- One of two feet, at the front and rear inside a hollow column that carries a lifting arm.
- Datum: the column's centre on the deck's top face.
- The column's side plates have their inner faces 79 mm to either side, and its rolled wall is 203 mm wide inside.
- The side plates end 3.1 mm above the deck. A 1.5 mm lid lies on the deck, and the feet stand in its opening of 192 x 160 mm.
- The deck is 9.5 mm thick. Screws M10 x 25 come up through it at -70, 0 and +70 mm along each foot, 66.4 mm from the centre.
- An 8 mm dowel stands 10.5 mm out of the deck, 35 mm along each foot, diagonally opposite on the two.
- Cables fill the middle, out to 50 mm from the centre. From some 60 mm above the deck an actuator's case reaches 53 mm to the rear, and the column is lowered over it.
- Load: 450 N·m of overturning; up to 10 kN of lift, as the actuator pushes up from the deck; up to 1,100 N·m of twist if the stirrer on the arm jams.
- 240 a year.

The foot has to give three screws a deep thread and the column a repeatable place. A 304 flat bar of 25.4 x 19.05 mm, sawn to 190, does it without shaping.

Through the deck each screw has 15.5 mm left, one and a half diameters, and the bar is thick enough to take all of it. The overturning moment pulls the hardest-loaded screw with about 1 kN, and the actuator's push adds up to some 3 kN, little for an M10. The twist puts 7.3 kN on each dowel, about 90 MPa in a round hole.

The bar lies against the side plate and is welded to it inside the column, as a bead under the plate would foul the lid. At 25.4 mm wide it ends 53.7 mm from the centre, clear of the cables. The actuator's case passes the rear foot with only 0.7 mm as the column is lowered.

Threads, dowel hole and slot are made after welding, so the column's distortion doesn't move them. The dowel hole is reamed to 8.03 mm for a slip fit. Seen from the front, it sits 35 mm to the right of the bar's middle and the slot 35 mm to the left. Both feet are the same bar and lie the same way round: the rear dowel goes into a hole, the front one into a slot. The other hole and slot stay empty.

The dowels stand 150 mm apart. With a round hole for each, the column goes on only if its holes and the deck's agree within about 0.03 mm, which can't be counted on between two welded pieces. So the front dowel has the slot, 8.05 mm wide and 10 mm long, that points at the other dowel and leaves 1 mm either way. It still takes the twist. Its side is flat, so a jam's 7.3 kN may dent it by some 0.05 mm, which turns the column by only 0.02°.

The model, in build123d:

```python
"""Foot bar, about the middle of its underside, which lies on the deck 66.4 mm from the column's centre: x along the bar to the right, seen from the front, y to the rear, z up."""

from math import radians, sin, tan
from build123d import *

PIN_SLIP = 0.03  # play of a pin that goes into its reamed hole by hand
SLOT_PLAY, SLOT_FLOAT = 0.05, 1  # the front dowel lies in a slot: its play across, and its room each way along
FOOT_BAR = (190, 25.4, 19.05)
COLUMN_BOLTS = (-70, 0, 70)
COLUMN_DOWEL = 35
FOOT_BAR_Y = 66.35  # from the column's centre to the bar's middle


def route(points, sizes, close=False):
    """A wire through corners; a size above zero rounds its corner, one below chamfers it."""
    points, runs = [Vector(p) for p in points], []
    for k, (p, size) in enumerate(zip(points, sizes)):
        if not size:
            runs.append([p])
            continue
        a, b = (points[k - 1] - p).normalized(), (points[(k + 1) % len(points)] - p).normalized()
        half = radians(a.get_angle(b)) / 2
        runs.append([p - a * size, p - b * size] if size < 0 else
                    [p + a * size / tan(half), p + (a + b).normalized() * size * (1 / sin(half) - 1), p + b * size / tan(half)])
    edges = []
    for run, following in zip(runs, runs[1:] + [runs[0] if close else runs[-1][-1:]]):
        if len(run) > 1:
            edges.append(Edge.make_line(*run) if len(run) == 2 else Edge.make_three_point_arc(*run))
        if (following[0] - run[-1]).length > 1e-6:
            edges.append(Edge.make_line(run[-1], following[0]))
    return Wire(edges)


def outline(corners):
    """A sketch through corners (x, y) or (x, y, size)."""
    face = Face(route([c[:2] for c in corners], [c[2] if len(c) > 2 else 0 for c in corners], close=True))
    return face if face.normal_at().Z > 0 else -face


def oblong(a, b, r=0):
    return outline([(-a / 2, -b / 2, r), (a / 2, -b / 2, r), (a / 2, b / 2, r), (-a / 2, b / 2, r)])


DOWEL_SLIP = 8 + PIN_SLIP
SLOT_TURN = Vector(1, 0, 0).get_angle(Vector(COLUMN_DOWEL, FOOT_BAR_Y, 0))  # from the front dowel to the rear one

with BuildPart() as bar:
    extrude(oblong(*FOOT_BAR[:2]), FOOT_BAR[2])
    with Locations(*((x, 0) for x in COLUMN_BOLTS)):
        Hole(10 / 2)
    with Locations((COLUMN_DOWEL, 0)):
        Hole(DOWEL_SLIP / 2)  # used in the rear foot
    with BuildSketch():  # used in the front foot
        with Locations((-COLUMN_DOWEL, 0)):
            SlotCenterToCenter(2 * SLOT_FLOAT, 8 + SLOT_PLAY, rotation=SLOT_TURN)
    extrude(amount=FOOT_BAR[2], mode=Mode.SUBTRACT)

result = bar.part
```
